The filler of a 10 litre pesticide tank needs a closure that a gloved hand can open at the field edge.

Taking the neck's rim as datum:
- The neck is HDPE, with an external M60 × 3 thread from the rim to 14 mm below it. A flange 68 mm across lies 19 mm below the rim.
- A flat EPDM ring, 42 × 61.4 × 2 mm, seals on the rim and must stay in the closure when it is off.
- A snap-in valve lets air in while the pump draws up to 3.5 litres a minute. It fits a 6 mm hole in a 3 mm wall.
- No leak when the tank tilts or the liquid surges.
- Water-based pesticides, sun, 0 to 40 °C.
- Volume: 200 a year.

HDPE suits the liquid and matches the neck, so both swell and shrink alike. For 200 a year a threaded mould doesn't pay; the cap is turned from bar, and its grip is milled.

The top is 3 mm thick, as the air valve needs, with a 6 mm hole at its centre. Behind the thread, a recess 61 mm across and 5 deep holds the 61.4 mm ring, which snaps in past the thread and stays there.

With the ring squeezed by a fifth, the skirt ends 2.6 mm above the neck's flange, so it never bottoms before the seal is tight. About 10.6 mm of thread engages, three and a half turns.

The cap is 70 mm across. Twelve flutes, 1.5 mm deep, give a wet glove its hold and leave 3 mm of wall at the recess.

The part in build123d (millimetres):

```python
"""Tank cap, top up. z = 0 is the underside of its top, 1.6 mm above the neck's rim when the cap is tight."""

from build123d import *

NECK_D = 60
CAP_D = 70
CAP_H = 21
CAP_T = 3
CAP_RELIEF = (61, 5)
CAP_VENT = 6
FLUTES, FLUTE_D, FLUTE_R, FLUTE_H = 12, 10, 38.5, 13
DOWN = (Align.CENTER, Align.CENTER, Align.MAX)


def outline(points, mode=Mode.ADD):
    turn = sum(a[0] * b[1] - a[1] * b[0] for a, b in zip(points, [*points[1:], points[0]]))
    return Polygon(*(points if turn > 0 else points[::-1]), align=None, mode=mode)


def bore(d, depth, lead_in=0):
    """A hole down from the present places."""
    Cylinder(d / 2, depth, align=DOWN, mode=Mode.SUBTRACT)
    if lead_in:
        Cone(d / 2, d / 2 + lead_in, lead_in, align=DOWN, mode=Mode.SUBTRACT)


def turned(points):
    """A solid of revolution about z through (radius, z) points."""
    with BuildPart() as part:
        with BuildSketch(Plane.XZ):
            outline(points)
        revolve(axis=Axis.Z)
    return part.part


r, (relief, wide), low = CAP_D / 2, CAP_RELIEF, CAP_T - CAP_H
with BuildPart() as cap:
    add(turned([(CAP_VENT / 2, CAP_T), (r - 2, CAP_T), (r, CAP_T - 2), (r, low), (NECK_D / 2, low), (NECK_D / 2, -wide), (relief / 2, -wide), (relief / 2, 0), (CAP_VENT / 2, 0)]))
    with Locations((0, 0, CAP_T)):
        with PolarLocations(FLUTE_R, FLUTES):
            bore(FLUTE_D, FLUTE_H)  # finger grip

result = cap.part
```
